In a robot's spring balancer, three nested compression springs push on this piston, which passes their force to a pulled rod of 60 mm diameter. Take the rod's end face as datum, forward being toward the springs. The outer, middle and inner springs are 350, 280 and 220 mm outside and 296, 236 and 186 inside; they end 7 mm behind, level with, and 7 mm ahead of the datum. At full travel they push with 15.4, 10.7 and 6.5 kN. The rod's end has four M10 threads on a 36 mm circle. The drum narrows to 354 mm, and at rest a plate with a 130 mm hole lies 23.6 mm behind the datum. The piston travels 236 mm. Yearly need: 400.

Three springs must stay centred and apart while they push through one rod, so the piston is a stepped disc. I flame-cut it from S355 plate and mill the steps. Lands of 292, 232 and 182 mm stand inside the springs with 4 mm of play on the diameter; the two outer steps are 7 mm high and the hub 8. The outside is 348 mm, which passes the 354 mm neck.

The rod sits in a 60 mm pocket, 15 mm deep, over a 20 mm floor. Four 11 mm holes take screws from behind, each loaded with about 8 kN. The disc is 13 mm thick under the outer spring and 35 at the hub. Across a diameter the springs bend it with 1.25 kNm over some 29,000 mm³ where the section meets two vents, or 43 MPa. Its back lies 20 mm behind the datum, clear of the plate. Eight 12 mm vents pass through the hub. The surface is oiled, not painted.

The model, in CadQuery:

```python
"""Piston. The datum, the rod's end face, lies at z = -610; forward is +z."""

import cadquery as cq

CLEAR = {3: 3.2, 4: 4.5, 5: 5.5, 6: 6.6, 8: 9, 10: 11, 12: 13.5, 16: 17.5, 20: 22, 24: 26}
LEAD_IN = 0.8  # chamfer at the mouth of every seat

ROD_BUSH = (60, 68, 40)
ROD_END, PISTON_BACK = -610, -630  # levels of the rod's end face and of the piston's back
SPRING_STEP, SPRING_PLAY = 7, 4  # height of the steps that centre them, and the room on a step's diameter
SPRINGS = {  # wire, outside, on_piston
    "Outer spring": (27, 350, ROD_END - SPRING_STEP),
    "Middle spring": (22, 280, ROD_END),
    "Inner spring": (17, 220, ROD_END + SPRING_STEP),
}
SPRING_STEPS = [(outside - 2 * wire - SPRING_PLAY, on_piston) for wire, outside, on_piston in SPRINGS.values()]
PISTON_D = SPRINGS["Outer spring"][1] - 2
PISTON_FRONT = SPRINGS["Inner spring"][2] + SPRING_STEP + 1

part = (
    cq.Workplane("XY", origin=(0, 0, PISTON_BACK))
    .circle(PISTON_D / 2)
    .extrude(PISTON_FRONT - PISTON_BACK)
)

# spring seats
for d, level in SPRING_STEPS[::-1]:
    part = part.cut(
        cq.Workplane("XY", origin=(0, 0, level))
        .circle(PISTON_D / 2 + 22)
        .circle(d / 2)
        .extrude(PISTON_FRONT - level + 1)
    )

# rod seat
part = (
    part.faces(">Z")
    .workplane(origin=(0, 0, 0))
    .circle(ROD_BUSH[0] / 2)
    .cutBlind(ROD_END - PISTON_FRONT)
    .faces(">Z")
    .edges(cq.selectors.RadiusNthSelector(0))
    .chamfer(LEAD_IN)
)

# vents
part = part.faces(">Z").workplane(origin=(0, 0, 0)).polarArray(130 / 2, 0, 360, 8).hole(12)

# screw holes
part = part.faces(">Z").workplane(origin=(0, 0, 0)).polarArray(36 / 2, 45, 360, 4).hole(CLEAR[10])

result = part
```
